- Job: heats one jaw of a pouch cell sealer to 200 °C, within 10 K over the middle 300 mm. The same piece must serve the upper and lower jaws.
- Datum: plan centre; x lengthwise, y towards the cell.
- Above and below: a 350 × 35 mm sealing plate on one face, the sealer on the other. Each is held by six M5 screws at x = 0 and ±140, y = ±9, entering 7.5 mm.
- Heater: 11.97 mm diameter, 345 mm long, with a 14 mm collar; on y = 0, from the −x end. It must be held, yet come out with hand tools.
- Also at the −x end: two M4 thermocouples with 7 mm hexagons and 3 × 30 mm probes, and an M4 earth screw.
- Lead bracket: two M4 screws in the +y face, 7 and 17 mm from the −x end, entering 6.1 mm. Keep the rest of that face clear.
- Load: 750 N of compression at y = 16.
- Height available: 30 mm.
- 400 a year.

Even heat and threads that get reopened point to brass C360, milled from bar to 350 × 35 × 22.5 mm.

The 12 mm bore runs right through, so it can be honed, and a rod from the far end pushes a stuck heater out. The tapping holes pass it with 0.9 mm of wall. I thread them 9.2 mm deep from each face; full-length threads would leave 0.5 mm at the bore's waist. With both faces alike, the block fits either jaw.

Two M5 holes in the −y face, 58 mm from each end, take set screws that press on the heater's sheath. The cell side stays free of them.

The thermocouple wells are 3.3 mm wide and 30.5 mm deep, which stops them 2 mm short of the first screw threads. They sit at y = 11.5, 6 mm above and below the heater's axis, so the sensors' hexagons clear the collar. The earth hole is on the other side of the bore. The bracket holes end 2 mm from the bore.

The part in OpenSCAD (millimetres):

```openscad
// Heater block. Origin in the middle of the bore. Top and bottom are alike, so it serves both jaws.

$fn = 96;

LENGTH = 350;
DEPTH = 35;
CORNER = 2.5;
BLOCK_H = 22.5;
BORE = 12;  // H7, for a metric cartridge heater
SCREW = 5;
SCREW_CORE = 4.2;
SCREW_PITCH = 140;
ROW_PITCH = 18;
THREAD_DEPTH = 9.2;  // to a bottoming tap's tip: 8 of full thread, short of the bore's waist
SET_PITCH = 234;
LEAD_IN = 0.4;
PORT = 4;  // ISO M4 for sensors, earth and bracket
PORT_CORE = 3.3;
PORT_THREAD = 8;  // to a bottoming tap's tip, 6.9 of full thread
PORT_DEPTH = 9.5;  // drilled depth
PORT_Y = 11.5;  // sensors and earth sit in the left end face, clear of the cell
SENSOR_PITCH = 12;
WELL_DEPTH = 30.5;
BRACKET_X = [-168, -158];
END = LENGTH / 2;
REAR = DEPTH / 2;
ROW = ROW_PITCH / 2;
SCREWS = [for (y = [-ROW, ROW], i = [-1, 0, 1]) [i * SCREW_PITCH, y]];
SET_X = [-SET_PITCH / 2, SET_PITCH / 2];
SENSORS = [for (i = [1, -1]) [PORT_Y, i * SENSOR_PITCH / 2]];
EARTH = [-PORT_Y, 0];
eps = 0.01;

module body() {
    linear_extrude(BLOCK_H, center = true)
        hull() {
            square([LENGTH - 2 * CORNER, DEPTH], center = true);
            square([LENGTH, DEPTH - 2 * CORNER], center = true);
        }
}

// Bore along x, with its lead-in at the left end
module bore() {
    rotate([0, 90, 0])
        cylinder(h = LENGTH + 2 * eps, d = BORE, center = true);
    translate([-END - eps, 0, 0])
        rotate([0, 90, 0])
            cylinder(h = LEAD_IN + 2 * eps, r1 = BORE / 2 + LEAD_IN + eps, r2 = BORE / 2 - eps);
}

// Through hole, threaded from both faces
module screw_hole() {
    cylinder(h = BLOCK_H + 2 * eps, d = SCREW_CORE, center = true);
    for (side = [0, 1])
        mirror([0, 0, side])
            translate([0, 0, BLOCK_H / 2 - THREAD_DEPTH])
                cylinder(h = THREAD_DEPTH + eps, d = SCREW);
}

// Threaded port, open at z = 0 and drilled along +z
module port(drilled) {
    translate([0, 0, -eps]) {
        cylinder(h = drilled + eps, d = PORT_CORE);
        cylinder(h = PORT_THREAD + eps, d = PORT);
    }
}

difference() {
    body();
    bore();

    for (p = SCREWS)
        translate(p) screw_hole();

    // Set screws, from the front face into the bore
    for (x = SET_X)
        translate([x, 0, 0])
            rotate([90, 0, 0])
                cylinder(h = REAR + eps, d = SCREW);

    // Left end face
    translate([-END, 0, 0])
        rotate([90, 0, 90]) {
            for (p = SENSORS)
                translate(p) port(WELL_DEPTH);
            translate(EARTH) port(PORT_DEPTH);
        }

    // Rear face
    for (x = BRACKET_X)
        translate([x, REAR, 0])
            rotate([90, 0, 0])
                port(PORT_DEPTH);
}
```
